A small motor lies in a plastic cradle and must be held there without rattle while its shaft is pushed from side to side with about 1.2 N, some 40 times a second. The datum is the plane of two screw bosses, 4.6 across, for 2.2 mm screws, 22 either side of the motor's axis. The motor is 20 wide, its flat top, 13 wide, stands 9.7 above that plane, and 5.7 of free room lies above it. A rib of the cradle, 1.1 thick and 22.9 wide, stands 0.7 above the same plane and runs 2 beside the line through the two screws. Clocks in dry rooms use it, 100,000 a year.

Plastic and motor both vary a little in size, so a rigid clamp would be loose on some and crush others. A spring clip bridges the motor instead: stainless spring steel 301, 0.3 thick and 7 wide, stamped and bent from strip, with no plating needed.

Its inside height is 9.25, which is 0.45 less than the motor's top. Screwing the feet down flexes it by that much, and it presses the motor with some 20 N, an estimate still to be tested.

The legs stand 23.7 apart inside, clear of the 20 wide can and 0.4 clear of the cradle's rib on each side. Legs that only cleared the can, 21.3 apart, would not clear the rib: the bends at the feet would cut about 0.2 into its ends. Screwed down, such a clip should lift there by some 0.3 and just clear them, but on a small motor it would rest on the rib and press less. The wider stance leaves the force near 20 N. The feet run out to 25.5 either side, with 2.5 holes at 22 for the screws. All bends have a 1.8 inside radius, six times the thickness, so that hard strip does not crack, and the holes lie well clear of them.

The model, in CadQuery:

```python
"""Motor strap, drawn upside down: the feet rest on the plane of the bosses at z = 0, and the bridge over the motor lies at negative z."""

import cadquery as cq

CASE_DEPTH = 49.5
PLAY = 0.2
SCREW_HOLE = 2.5
BOSS_H = 6
INNER = CASE_DEPTH + PLAY
BOSS_Z = INNER - BOSS_H
MOTOR_Z = INNER - 8.2
MOTOR_FLATS = 15
STRAP_W = 7
STRAP_T = 0.3
STRAP_R = 1.8
STRAP_X = 22
STRAP_END = 25.5
STRAP_LEG = 12  # keeps the legs and the bends at the feet clear of the cradle's rib
STRAP_H = BOSS_Z - MOTOR_Z + MOTOR_FLATS / 2 - 0.45  # short, so that it springs on the motor with some 20 N

outer_r = STRAP_R + STRAP_T
leg_in = STRAP_LEG - STRAP_T / 2
leg_out = STRAP_LEG + STRAP_T / 2

half = (
    cq.Workplane("XZ")
    .moveTo(0, -STRAP_H - STRAP_T)
    .lineTo(leg_out - outer_r, -STRAP_H - STRAP_T)
    .tangentArcPoint((outer_r, outer_r))
    .lineTo(leg_out, -STRAP_T - STRAP_R)
    .tangentArcPoint((STRAP_R, STRAP_R))
    .lineTo(STRAP_END, -STRAP_T)
    .lineTo(STRAP_END, 0)
    .lineTo(leg_in + outer_r, 0)
    .tangentArcPoint((-outer_r, -outer_r))
    .lineTo(leg_in, -STRAP_H + STRAP_R)
    .tangentArcPoint((-STRAP_R, -STRAP_R))
    .lineTo(0, -STRAP_H)
    .close()
    .extrude(STRAP_W / 2, both=True)
)
holes = (
    cq.Workplane("XY")
    .workplane(offset=-2 * STRAP_T)
    .pushPoints([(-STRAP_X, 0), (STRAP_X, 0)])
    .circle(SCREW_HOLE / 2)
    .extrude(3 * STRAP_T)
)
strap = half.mirror("YZ", union=True).cut(holes)

result = strap
```
